Background: a glider measures its height over the seabed with a small sonar in its flooded nose. This part holds the sonar on the front cap. Datum: the centre of the cap's flat front face.

Requirements:
- Fixing: two M4 threads, 7 mm deep, at 14 mm each side and 38 mm below the datum.
- A 12 mm water inlet at the datum must stay open.
- Sonar: 42 mm across, 28 mm long, 110 g, with two M4 threads 13 mm each side of its centre. The centre of its mounting face lies 8.6 mm below and 29.7 mm ahead of the datum.
- The vehicle dives 26° nose down, and the beam must then point straight down.
- The dome leaves a radius of 70 mm at the face and 30 mm at 60 mm ahead.
- Permanently in sea water; the cap is anodised aluminium with a zinc anode.
- Quantity: 100 a year.

To look straight down in a 26° dive, the beam must lean 26° forward of the vehicle's own downward line. One bend does that: a foot flat on the cap and a leg bent up 64° from it, with the sonar under the leg.

I cut it from 2 mm stainless 316 by laser and bend it at a 3 mm inside radius. The load is only 110 g, so the sheet is chosen for handling. Bare 316 needs no coating in the sea, and the cap's anode covers the contact.

The foot is 44 mm wide and starts 24 mm below the centre, which leaves the water inlet free. The leg is 47 mm long and carries the sonar on two 4.5 mm holes. Its end lies about 45 mm ahead of the cap, inside the dome. Tumbling takes off the burrs.

CAD program (CadQuery, mm):

```python
"""Altimeter bracket."""

import cadquery as cq

CLEAR = {2: 2.4, 2.5: 2.9, 3: 3.4, 4: 4.5, 5: 5.5, 6: 6.6}  # clearance holes

ALTIMETER_TILT, BRACKET_Z, BRACKET_T, BRACKET_SCREWS = 26, -24, 2, [(-14, -38), (14, -38)]
BEND_R = 3


def flange(y, width, t, leg, angle, screws, d):
    """Flange bent up from the sheet's edge at y, with screw holes in its leg."""
    hinge = (0, y, t + BEND_R), (1, y, t + BEND_R)
    bend = (
        cq.Workplane("XZ", origin=(0, y, 0))
        .center(0, t / 2)
        .rect(width, t)
        .revolve(angle, (0, t / 2 + BEND_R), (1, t / 2 + BEND_R))
    )
    upright = (
        cq.Workplane("XY")
        .center(0, y + leg / 2)
        .rect(width, leg)
        .extrude(t)
        .edges("|Z and >Y")
        .fillet(4)
        .faces(">Z")
        .workplane(origin=(0, y, 0))
        .pushPoints(screws)
        .hole(d)
        .rotate(*hinge, angle)
    )
    return bend.union(upright)


ALTIMETER_SCREWS = [(-13, 29), (13, 29)]  # from the hinge, up the leg

foot = (
    cq.Workplane("XY")
    .center(0, BRACKET_Z - 24 / 2)
    .rect(44, 24)
    .extrude(BRACKET_T)
    .edges("|Z and <Y")
    .fillet(4)
    .faces(">Z")
    .workplane(origin=(0, 0, 0))
    .pushPoints(BRACKET_SCREWS)
    .hole(CLEAR[4])
)

bracket = foot.union(
    flange(BRACKET_Z, 44, BRACKET_T, 47, 90 - ALTIMETER_TILT, ALTIMETER_SCREWS, CLEAR[4])
)

result = bracket
```
